In a robot's wrist this part ties the fixed ring of the tilt gear to the fork's cheek and carries the outer end of the gear's input shaft. From the tilt axis on the cheek's outer face, where the gear's end lies flush, the cheek has an 81 mm bore, M4 threads 40 mm behind at ±32 and 29 behind at ±38, and a 4 mm pin 41 behind and 23 below; the gear has a 40 mm eye, a fixed ring 60 across and eight M3 threads on 52, and the shaft's 686 bearing starts 2.5 mm inside the face. It passes 37 N m at 600 arms a year; a pulley turns from 5.5 mm outside the face with belt spans running back about 16 mm above and below the axis, a belt jack begins 47.5 mm behind, and the cover's inside radius is 44 mm. The cover's front screw, an M3, is driven into this part from outside, 36 mm ahead of the axis.

Gear, shaft and fork have to share one axis, and this plate is the only piece that touches all three. It is milled from 6061, with the three fits cut in one set-up:

- a spigot of 39.96 mm for the gear's eye,
- a raised ring of 80.96 mm for the cheek's bore,
- a seat of 13.01 mm for the bearing, with 0.6 mm spare for a wave spring.

A 63 mm recess inside the raised ring clears the gear's fixed ring. The plate is 5 mm thick, which leaves 0.5 mm to the pulley, and the shaft seal goes in from outside.

The load is light for the screws. All four M4 stand behind the axis, so they share the 37 N m about their own middle, 34.5 mm back, at levers of 32.5 and 38.4 mm: 281 N at most on one screw. The pin sets the angle. The eight gear screws stand half a step off the belt's direction, so their heads miss both spans. The outline follows the wrist at a 43 mm radius and ends 46 mm behind the axis, 1.5 mm short of the jack.

CAD program (OpenSCAD, mm):

```openscad
// Bearing plate. The origin is on the tilt axis at the cheek's outer face; x points ahead, y down and z outward.

$fn = 192;
eps = 0.01;

LEAD_IN = 0.5;
SLIP = 0.04;
RING_SLIP = 0.01;
SPRING_GAP = 0.6;
CLEAR_3 = 3.4;
CLEAR_4 = 4.5;

B686_OUTSIDE = 13;
B686_WIDTH = 5;

// radial lip seals of the narrow G series
G6_OUTSIDE = 10;
G6_WIDTH = 2;

GEAR_OUTSIDE = 80;
GEAR_SPLINE = 60;
GEAR_SPLINE_PCD = 52;
GEAR_SPLINE_BOLTS = 8;
GEAR_WAVE = 42;
SPLINE_LIP = 1;

BEARING_PLATE = [[0, 0, 43], [-38, 35, 8], [-38, -35, 8]];
BEARING_PLATE_THICK = 5;
PLATE_SPIGOT = 2.5;
PLATE_PILOT = 1.5;
PLATE_GROOVE = GEAR_SPLINE + 3;
BEARING_PLATE_SCREWS = [for (p = [[-40, 32], [-29, 38]], s = [-1, 1]) [p[0], s * p[1]]];
BEARING_PLATE_PIN = [-41, 23];
A5_BORE_D = GEAR_OUTSIDE + 1;
BELT_COVER_NOSE = [36, 0];  // in the bearing plate

PLATE_SPIGOT_D = GEAR_WAVE - 2 * SPLINE_LIP - SLIP;

// The outline that runs round circles [u, v, r] like a belt.
module wrap(circles) {
    hull()
        for (c = circles)
            translate([c[0], c[1]]) circle(c[2]);
}

// A collar below the plate, with a chamfer at its outer edge.
module spigot(bore, d, height) {
    rotate_extrude()
        polygon([
            [bore / 2, eps], [bore / 2, -height], [d / 2 - 0.3, -height],
            [d / 2, 0.3 - height], [d / 2, eps]
        ]);
}

// A bore down from z = 0, with a lead-in at its mouth.
module seat(d, depth) {
    r = d / 2;
    rotate_extrude()
        polygon([
            [0, -depth], [r, -depth], [r, -LEAD_IN],
            [r + LEAD_IN, 0], [r + LEAD_IN, eps], [0, eps]
        ]);
}

// A hole through the plate, from z0 up.
module hole(spot, d, z0 = 0) {
    translate([spot[0], spot[1], z0 - eps])
        cylinder(d = d, h = BEARING_PLATE_THICK - z0 + 2 * eps);
}

difference() {
    union() {
        linear_extrude(BEARING_PLATE_THICK) wrap(BEARING_PLATE);
        spigot(0, PLATE_SPIGOT_D, PLATE_SPIGOT);
        spigot(PLATE_GROOVE, A5_BORE_D - SLIP, PLATE_PILOT);
    }

    // outer bearing and seal
    translate([0, 0, -PLATE_SPIGOT])
        mirror([0, 0, 1])
            seat(B686_OUTSIDE + RING_SLIP, B686_WIDTH + SPRING_GAP);
    translate([0, 0, BEARING_PLATE_THICK])
        seat(G6_OUTSIDE, G6_WIDTH + 1);

    // fork screws
    for (p = BEARING_PLATE_SCREWS)
        hole(p, CLEAR_4);

    // gear screws
    for (k = [0 : GEAR_SPLINE_BOLTS - 1])
        rotate((k + 0.5) * 360 / GEAR_SPLINE_BOLTS)
            hole([GEAR_SPLINE_PCD / 2, 0], CLEAR_3);

    // dowel
    hole(BEARING_PLATE_PIN, 4.02);

    // belt cover tap
    hole(BELT_COVER_NOSE, 3, -PLATE_PILOT);
}
```
